A shaft is needed to carry a roller brush's driven end and bring it torque through a gearbox wall. From the wall's outer face, outward: two bearings of 12 mm bore at 2 to 10 and 17 to 25 mm, a 15 mm shaft seal at 28.5 to 33.5, and the brush's socket, an open seat 15 mm wide from 41 to 56 mm, with one M5 screw at 48 that draws the shaft in. Inward, a gear of 12 mm bore sits at 5 to 22 mm on a 4 × 4 × 12 key sunk 2.5 mm, and an M5 end screw with a washer clamps gear, spacers and bearings. Torque is 3 N m in caked dirt and 15 N m in a jam; the brush puts about 26 N on it. Spray reaches the outer end. Yearly need: 500.

Water at one end and a seal lip in the middle call for stainless steel, and 303 turns well. It is turned from bar, then the key seat is milled and the cross hole tapped.

There are two diameters. The outer 30 mm is 14.95 mm across, for seal and socket, and its step at 25 mm is the shoulder against which the end screw clamps the stack. The rest is 12 mm. It ends at 21.5 mm, half a millimetre inside the gear's face, so that the washer presses on the gear and not on the shaft.

The key seat is the weakest place. Counting only the 9.5 mm of depth left there, less the end thread, 15 N m gives roughly 100 MPa of shear. The cross hole is threaded M5 at 48 mm. In a jam its screw takes 15 / 0.0075 = 2,000 N, about 140 MPa. The outer end stops 1 mm short of the socket's floor.

CAD program (FreeCAD, mm):

```python
"""Brush spindle. Its cross hole is tapped M5. z = 0 is the wall's outer face, and z points into the gearbox."""

import FreeCAD as App
import Part
from FreeCAD import Vector

MODULE_Y = 137  # the edge of the solar module that the brush sweeps, near the brush's other end
PIN_D = 5
EDGE = 0.5
WALL_Y = 2566
WALL_T = 5
GEAR_W = 12
GEAR_HUB = 5
GEAR_END = WALL_T + GEAR_HUB + GEAR_W
BORE = 12
BEARING_W = 8
LIP = 2
SPACER_L = LIP + WALL_T
HOUSING_L = LIP + 2 * BEARING_W + SPACER_L  # from the wall to the outer bearing's face
KEY_W = 4
KEY_L = 12
KEY_SEAT = 2.5
KEY_Z = WALL_T + 8
END_TAP = 12
NIP = 0.5
CENTRE_D = 3
SHAFT_D = 15
JOURNAL_D = SHAFT_D - 0.05
BRUSH_Y = MODULE_Y + 24
SLEEVE_L = 234
SLEEVES = 10
BRUSH_L = SLEEVE_L * SLEEVES
PLUG_COLLAR = 4
STUB_FLANGE_T = 5
SOCKET_SCREW = 13
SOCKET_GAP = 1
X, Y, Z = Vector(1, 0, 0), Vector(0, 1, 0), Vector(0, 0, 1)


def turned(*corners):
    """Revolves an outline of (radius, z) about the z axis."""
    points = [Vector(r, 0, z) for r, z in corners]
    return Part.Face(Part.makePolygon(points + points[:1])).revolve(Vector(0, 0, 0), Z, 360)


def hole(place, direction, diameter, depth):
    """A hole that reaches depth to either side of its place."""
    return Part.makeCylinder(diameter / 2, 2 * depth, place - direction * depth, direction)


def keyed_end():
    """The key seat and end thread of a shaft whose z = 0 is the gearbox wall."""
    x = BORE / 2 - KEY_SEAT
    r = KEY_W / 2
    low, high = KEY_Z - KEY_L / 2, KEY_Z + KEY_L / 2
    a, b = Vector(x, -r, low + r), Vector(x, r, low + r)
    c, d = Vector(x, r, high - r), Vector(x, -r, high - r)
    slot = Part.Wire([
        Part.Arc(a, Vector(x, 0, low), b).toShape(),
        Part.LineSegment(b, c).toShape(),
        Part.Arc(c, Vector(x, 0, high), d).toShape(),
        Part.LineSegment(d, a).toShape(),
    ])
    key_seat = Part.Face(slot).extrude(X * KEY_W)
    return [key_seat, hole(Vector(0, 0, GEAR_END - NIP), Z, 5, END_TAP)]


SOCKET_BACK = WALL_Y - BRUSH_Y - BRUSH_L - PLUG_COLLAR
out = SOCKET_BACK - STUB_FLANGE_T - SOCKET_GAP
cross_hole = hole(Vector(0, 0, SOCKET_SCREW - SOCKET_BACK), Y, PIN_D, SHAFT_D)

part = turned(
    (0, CENTRE_D / 2 - out),
    (CENTRE_D / 2, -out),
    (JOURNAL_D / 2 - EDGE, -out),
    (JOURNAL_D / 2, -out + EDGE),
    (JOURNAL_D / 2, -HOUSING_L),
    (BORE / 2, -HOUSING_L),
    (BORE / 2, GEAR_END - NIP - EDGE),
    (BORE / 2 - EDGE, GEAR_END - NIP),
    (0, GEAR_END - NIP),
)
for tool in keyed_end() + [cross_hole]:
    part = part.cut(tool)

result = part.removeSplitter()
Part.show(result)
```
